A rubber debris sheet hangs from a square tube across the end of a mower. Screws alone would tear through it; this part spreads their grip.

- Rubber sheet: 5 mm thick, 1280 mm wide, its top edge 15 mm above the screw line, about 17 N in weight.
- Tube behind it: 40 mm high, centred on the screw line.
- Five M5 pan-head screws, heads 9.5 mm, on the screw line at 0, ±300 and ±600 mm from the middle.
- The sheet must be held along its whole width, including between screws, when grass and stumps drag on it.
- It faces outward, where people walk past and load the machine: no sharp edges.
- Outdoors, wet. 400 a year.

The job is to turn five points of clamping into a line. A flat bar of S235, 2.66 mm thick and 1280 mm long, covers the sheet from end to end and bridges the 300 mm between screws.

Its 30 mm height puts the upper edge level with the rubber's, 15 mm above the screws, and keeps the whole strip backed by the 40 mm tube. One taller than the tube would press on rubber with nothing behind it.

The holes are 6.6 mm, so the screws find their threads over a 1200 mm row; the 9.5 mm heads still cover them. It is laser cut in one pass and stays flat. The corners have a 3 mm radius and the cut edges are brushed to 0.3 mm, which protects hands and lets paint hold on the edge.

The part in CadQuery (millimetres):

```python
"""Flap strip."""

import cadquery as cq

T_DECK = 2.66
EDGE_BREAK = 0.3  # brushed onto the open edges of the long sheet pieces
CLEAR = {3: 3.4, 4: 4.5, 5: 5.5, 6: 6.6, 8: 9, 10: 11, 12: 13.5}
FLAP_Y = 640
FLAP_SCREWS = range(-600, 601, 300)

result = (
    cq.Workplane("XY")
    .rect(2 * FLAP_Y, 30)
    .extrude(T_DECK)
    .edges("|Z")
    .fillet(3)
    .faces("<Z or >Z")
    .edges()
    .chamfer(EDGE_BREAK)
    .faces(">Z")
    .workplane(origin=(0, 0, 0))
    .pushPoints([(y, 0) for y in FLAP_SCREWS])
    .hole(CLEAR[6])
)
```
